When a horizontal carriage is fully withdrawn, something on it has to interrupt a slotted optical sensor that sits well below, from about 5 mm before the stop up to the stop itself. Taking the carriage's flat side face as x 0 and the sensor slot's centre as z 0, the face extends from z 22.75 to 34.25 with two M2.5 threads, one above the other, at z 25.75 and 31.25; the sensor's tip is at x -1, its slot is 3.2 mm wide and its floor is at x -9, and at the stop the threads' middle is 0.3 mm past the sensor's centre. The part carries no load, is wiped with disinfectant, and is needed 1,200 times a year.

The sensor is below the carriage and opens sideways, toward the plane of the carriage's side face, so the flag must hang down and then turn in. One fold in 1 mm stainless 304 does both, and the bare metal bears wiping.

The upright lies flat on the carriage's side and passes the sensor's tip with 1 mm to spare. The blade reaches in to x -7.5. That puts 6.5 mm of it in the slot and leaves 1.5 mm to the floor, with 1.1 mm above and below.

The width of 10 mm sets the timing. Half of it plus the 0.3 mm offset darkens the sensor's centre 5.3 mm before the stop, and the blade still covers it there. Both 2.9 mm holes are cut in the flat blank, far from the fold. The inside bend radius is 1 mm, small enough to clear the sensor's tip.

The part in build123d (millimetres):

```python
"""Reach flag."""

from typing import NamedTuple
from build123d import *

CLEARANCE = {2: 2.4, 2.5: 2.9, 3: 3.4}
COUNTERBORE = {2: 4.2, 3: 6.0}
THIN = 1
THIN_R = 1
GUIDE_H = 10
SENSOR_HOLES = 19
BEAM_AT = Vector(73, 0, 80.5)  # on the beam's top, under the rail's middle
BEAM_X = (-15.5, 5)
BEAM_NARROW_X = -13.5
BEAM_T = 6.5
SLIDE_AT = Vector(BEAM_AT.X, 0, BEAM_AT.Z + GUIDE_H)  # on the block's top, under the arm's face
SLIDE_X = (BEAM_NARROW_X, 17)
SLIDE_RIB = 11.5
REACH_SENSOR_AT = Vector(BEAM_AT.X + BEAM_X[1], -62.7, BEAM_AT.Z - BEAM_T / 2 - SENSOR_HOLES / 2)
REACH_FLAG_AT, REACH_FLAG_W, REACH_FLAG_L = Vector(SLIDE_AT.X + SLIDE_X[1], -6, REACH_SENSOR_AT.Z), 10, 7.5
X, Y, Z = Vector(1, 0, 0), Vector(0, 1, 0), Vector(0, 0, 1)


class Fixing(NamedTuple):
    """Like screws or pins: where their heads bear, the way the heads face, and the thickness that they pass before the thread."""

    standard: str
    d: float
    length: float
    grip: float
    way: Vector
    seats: list

    @property
    def name(self):
        return f"{self.standard} {'' if self.standard == DOWEL else 'M'}{self.d:g}x{self.length:g}"

    def places(self, origin=(0, 0, 0), down=0.0):
        return [facing(self.way, Vector(seat) - Vector(origin) - self.way * down) for seat in self.seats]


def facing(way, point, across=None):
    """A place whose z axis points the given way."""
    return Plane(point, across or (Y if abs(way.X) > 0.9 else X), way).location


def pair(middle, a):
    return [middle - a / 2, middle + a / 2]


PAN = "ISO7045"
DOWEL = "ISO2338"
REACH_FLAG_SCREWS = Fixing(PAN, 2.5, 6, THIN, X, pair(Vector(REACH_FLAG_AT.X + THIN, REACH_FLAG_AT.Y, SLIDE_AT.Z + SLIDE_RIB / 2), Z * 5.5))


def bore(places, d, depth, mode=Mode.SUBTRACT):
    """Round holes (or pins) that run down from the places."""
    with Locations(*places):
        Cylinder(d / 2, depth, align=(Align.CENTER, Align.CENTER, Align.MAX), mode=mode)


def clearance_holes(fixing, origin=(0, 0, 0), sunk=0.0):
    bore(fixing.places(origin), CLEARANCE[fixing.d], fixing.grip)
    if sunk:
        bore(fixing.places(origin, -sunk), COUNTERBORE[fixing.d], sunk)


def folded(t, r, *points):
    """The section of a sheet that is folded along a middle line."""
    with BuildSketch() as sketch:
        with BuildLine():
            FilletPolyline(*points, radius=r + t / 2)
        trace(line_width=t)
    return sketch.sketch


def along(axis, sketch, span, mode=Mode.ADD):
    """Extrudes a sketch along X (drawn in y, z), Y (drawn in x, z) or Z (drawn in x, y) over a span."""
    plane = Plane.YZ if axis is X else Plane.XZ if axis is Y else Plane.XY
    extrude(Plane(axis * min(span), plane.x_dir, plane.z_dir) * sketch, abs(span[1] - span[0]), dir=axis, mode=mode)


def around(middle, size):
    return middle - size / 2, middle + size / 2


# Breaks the reach sensor's beam when the carriage is withdrawn
top = SLIDE_AT.Z + SLIDE_RIB + 0.5 - REACH_FLAG_AT.Z
with BuildPart() as flag:
    along(Y, folded(THIN, THIN_R, (THIN / 2, top), (THIN / 2, 0), (-REACH_FLAG_L, 0)), around(0, REACH_FLAG_W))
    clearance_holes(REACH_FLAG_SCREWS, REACH_FLAG_AT)

result = flag.part
```
